At the root of a robot's upper arm, a ring joins the shoulder casting to the arm's cast tube. Distances run along the arm from the casting's shoulder, z 0.

- Casting: spigot Ø167.9, 19.5 long, bore Ø150, outside Ø184. It has sixteen radial M6 threads at z 10, half a pitch off the dowel. The Ø4 dowel stands 4 mm out of its end at radius 79.5.
- Tube: begins at z 44, outside Ø154, inside Ø146 for 40 mm. Eight M4 countersunk screws pass its wall at z 64, the first 22.5° from the dowel, and it is also bonded.
- A rubber band must cover the M6 heads, flush with the outside.
- Bending up to 1,000 N·m at peak.
- Power wires pass through the middle.
- The joint must come apart at the casting for service.
- 300 a year.

Two round fits on one axis make this a turned part, and thick 6061 tube saves boring out a solid bar.

The socket is 168 mm across and 20 deep, 0.1 mm over the spigot, so it can be pulled off in service. Sixteen countersunk holes lie in a groove 1 mm deep and 16 wide, where the band hides the heads. A blind hole in the floor takes the dowel.

From the 184 mm ring, a cone leads down to just over the tube's outside. The tail inside the tube is 145.8 mm across, which leaves 0.2 mm on the diameter for adhesive, and 36 long. Its 6 mm wall takes the M4 threads right through.

The tail is the slimmest ring: 1,000 N·m over its 88,000 mm³ of section modulus is 11 MPa, far below what 6061-T6 bears.

A conical throat joins the 150 mm bore to the tail's 133.8 mm, so wires meet no step there. At the tail's far end a ledge of 6.1 mm remains inside the tube, and a 1 mm chamfer takes off its sharp edge.

CAD program (FreeCAD, mm):

```python
"""Shoulder tube adapter."""

import math
import FreeCAD as App
import Part
from FreeCAD import Vector

LEAD_IN, EDGE_BREAK = 0.5, 0.3  # the latter on cut edges that a hand meets
BOND = 0.2  # on the diameter of a bonded seat
HEAD_SUNK = 0.3
CLEARANCE = {6: 6.6}
SUNK_HEAD = 2.24  # ISO 10642, times the thread

radius = 92  # of barrel, ball and branch
ring_h = 32  # the output flange as seen outside
socket_d = 168
socket_depth = 20
spigot_bore = 150
ring_screws = (16, 6)  # count, thread
dowel_d = 4

BAND_T, BAND_MARGIN = 1, 2
DOWEL_OUT = 4
TUBE_WALL, TUBE_LAND, TUBE_SCREWS = 4, 40, (8, 4)  # wall and screws
ADAPTER_WALL = 6
tube_d, neck = 154, 12


def around(d, count, z):
    """Places that look out of a cylinder, half a pitch off the x axis."""
    places = []
    for k in range(count):
        angle = 2 * math.pi * (k + 0.5) / count
        out = Vector(math.cos(angle), math.sin(angle), 0)
        places.append((out * (d / 2) + Vector(0, 0, z), out))
    return places


def chamfered(points):
    """A closed outline; a third number breaks that corner."""
    outline = []
    for before, corner, after in zip(points[-1:] + points[:-1], points, points[1:] + points[:1]):
        if len(corner) == 2:
            outline.append(corner)
            continue
        for other in (before, after):
            share = corner[2] / math.hypot(other[0] - corner[0], other[1] - corner[1])
            outline.append((corner[0] + (other[0] - corner[0]) * share, corner[1] + (other[1] - corner[1]) * share))
    return outline


def turn(profile):
    """Revolves a half section of (radius, z) points."""
    points = [Vector(r, 0, z) for r, z in chamfered(profile)]
    face = Part.Face(Part.makePolygon(points + points[:1]))
    return face.revolve(Vector(0, 0, 0), Vector(0, 0, 1), 360)


def drill(places, d, depth, countersink=0, start=0.25):
    """Each cut starts a little over the face, which may be round."""
    cuts = []
    for point, out in places:
        top = point + out * start
        cuts.append(Part.makeCylinder(d / 2, depth + start, top, -out))
        if countersink:
            top_r = countersink / 2 + start
            cuts.append(Part.makeCone(top_r, 1, top_r - 1, top, -out))
    return cuts


band_start, band_end = BAND_MARGIN, socket_depth - BAND_MARGIN
tube_start = ring_h + neck
seat = (tube_d - 2 * TUBE_WALL - BOND) / 2
bore = seat - ADAPTER_WALL

profile = [
    (spigot_bore / 2, socket_depth),
    # From the socket's floor round its mouth and past the band's groove.
    (socket_d / 2, socket_depth),
    (socket_d / 2, 0, LEAD_IN),
    (radius, 0, LEAD_IN),
    (radius, band_start, EDGE_BREAK),
    (radius - BAND_T, band_start),
    (radius - BAND_T, band_end),
    (radius, band_end, EDGE_BREAK),
    (radius, ring_h),
    (tube_d / 2 + 1, tube_start),
    (seat, tube_start),
    (seat, tube_start + TUBE_LAND - 4, 1),
    (bore, tube_start + TUBE_LAND - 4, 1),
    (bore, tube_start - 4),
    (spigot_bore / 2, socket_depth + 3),
]

dowel_place = (Vector((socket_d + spigot_bore) / 4, 0, socket_depth), Vector(0, 0, -1))
ring_screw_places = around(2 * (radius - BAND_T), ring_screws[0], socket_depth / 2)
tube_screw_places = around(2 * seat, TUBE_SCREWS[0], tube_start + TUBE_LAND / 2)

holes = drill([dowel_place], dowel_d + 0.1, DOWEL_OUT)
holes += drill(ring_screw_places, CLEARANCE[ring_screws[1]], radius - BAND_T - socket_d / 2 + 0.5,
               countersink=SUNK_HEAD * ring_screws[1] + 2 * HEAD_SUNK)
holes += drill(tube_screw_places, TUBE_SCREWS[1], 12)

result = turn(profile).cut(holes)
Part.show(result)
```
